One motor arm for a racing quadcopter; a single shape must fit all four corners, two of them turned over. Arms break often. A spare may cost €2, and it must come out after one screw is removed.

Distances run along the arm from the craft's centre:
- The root lies between two plates 5 mm apart, with an M3 screw at 27.
- A fixed finger, 5.94 mm wide, points outward on the arm's axis and ends at 20.9, with its corners rounded to a 1.8 mm radius. It stops the arm swinging.
- A battery strap crosses the centre at 45.5° to the arm. Stay 8.25 mm from its centreline. On the arm's other side, stay beyond 10.9.
- On that other side, a 5.5 mm screw head sits at 25.9 along and 9.7 off the axis.
- Motor at 96.5: M3 holes on a 16 mm circle, 6 mm free for the shaft.

Thrust is 16 N upward; a crash may push 50 N sideways at the motor. We need 1,600 a year.

The low spare price points to 5 mm phenolic laminate, routed along its fibres. Thrust bends the section at the screw to about 30 MPa. The arm alone bends some 2.5 mm, so stiffness is the weak side of this choice.

The root is 12.6 mm wide and tapers to an 8.2 mm shank. A 50 N side knock gives 39 MPa there.

A 6 mm fork slides over the finger with 0.03 mm a side. One prong runs in to 11 mm for a long lever; the other is cut off along the strap's edge. In a side knock the prongs depend on the screw's clamping friction, which needs a test.

The motor sits on three of its four holes round a 6.2 mm bore. Leaving out the fourth lets the pad stay slim on that side. The pad ends in one long and one short horn. Both faces are chamfered 0.3 mm, since either may be on top.

The part in CadQuery (millimetres):

```python
"""Arm."""

import math
import cadquery as cq

WHEELBASE = 193
ARM_ANGLE = 45.5  # from the cross axis: a barely stretched X
MOTOR_R = WHEELBASE / 2
ARM_SCREW_R = 27
ARM_T = 5
FIT_D = 3.05
LOCATE_D = 3.1
EDGE_BREAK = 0.3
BATTERY_WAY_W = 16.5
NOTCH_W, NOTCH_END, NOTCH_R = 6, 21, 1.6  # the fork that takes the fixed finger
ROOT_END, PRONG_R, HEEL_R = 11, 0.6, 3  # the long prong; the short one ends at the battery strap
ROOT_HALF, SHANK_HALF = 6.3, 4.1
ROOT_TAPER = [(46, SHANK_HALF, 250), (24, ROOT_HALF, 40)]
MOTOR_PCD, MOTOR_BORE = 16, 6.2  # 22xx motor, M3 on a 16 mm circle
MOTOR_HOLE_ANGLES = (45, -45, -135)
PAD = [  # about the motor's axis: bump, short horn, long horn
    (-13, -SHANK_HALF, 12), (-6.4, -10.6, 3.5), (0, -7.3, 9), (8.5, -11.1, 2), (10.9, -6.8, 2),
    (8.2, 0.5, 14), (13.6, 10.8, 2), (8.6, 11.7, 2), (-8.5, SHANK_HALF, 50)]


def on_arm(along, across=0, angle=ARM_ANGLE):
    """The x and y of a point along and across a line at an angle to the x axis."""
    c, s = math.cos(math.radians(angle)), math.sin(math.radians(angle))
    return along * c - across * s, along * s + across * c


def outline(corners):
    """A closed wire of straights and tangent arcs, from corners (x, y, radius)."""
    points = [cq.Vector(x, y, 0) for x, y, _ in corners]
    bends = []
    for k, (here, (_, _, radius)) in enumerate(zip(points, corners)):
        back, on = (points[k - 1] - here).normalized(), (points[(k + 1) % len(points)] - here).normalized()
        half_angle = back.getAngle(on) / 2
        reach = radius / math.tan(half_angle)
        middle = here + (back + on).normalized() * (radius / math.sin(half_angle) - radius)
        bends.append((here + back * reach, middle, here + on * reach))
    last = bends[-1][2]
    wire = cq.Workplane("XY").moveTo(last.x, last.y)
    for start, middle, end in bends:
        if (start - last).Length > 1e-6:
            wire = wire.lineTo(start.x, start.y)
        wire = wire.threePointArc((middle.x, middle.y), (end.x, end.y))
        last = end
    return wire.close()


half, a = NOTCH_W / 2, math.radians(ARM_ANGLE)


def beside_strap(across, radius):
    return (BATTERY_WAY_W / 2 - across * math.cos(a)) / math.sin(a), across, radius


fork = [(ROOT_END, ROOT_HALF, PRONG_R), (ROOT_END, half, PRONG_R), (NOTCH_END, half, NOTCH_R), (NOTCH_END, -half, NOTCH_R),
        beside_strap(-half, PRONG_R), beside_strap(-ROOT_HALF, HEEL_R)]
corners = ROOT_TAPER + fork + [(x, -y, r) for x, y, r in reversed(ROOT_TAPER)] + [(MOTOR_R + x, y, r) for x, y, r in PAD]

arm = (
    outline(corners).extrude(ARM_T)
    .faces(">Z").workplane(origin=(ARM_SCREW_R, 0, ARM_T)).hole(FIT_D)
    .faces("|Z").edges().chamfer(EDGE_BREAK)
    .faces(">Z").workplane(origin=(MOTOR_R, 0, ARM_T)).hole(MOTOR_BORE)
    .pushPoints([on_arm(MOTOR_PCD / 2, 0, angle) for angle in MOTOR_HOLE_ANGLES]).hole(LOCATE_D)
)

result = arm
```
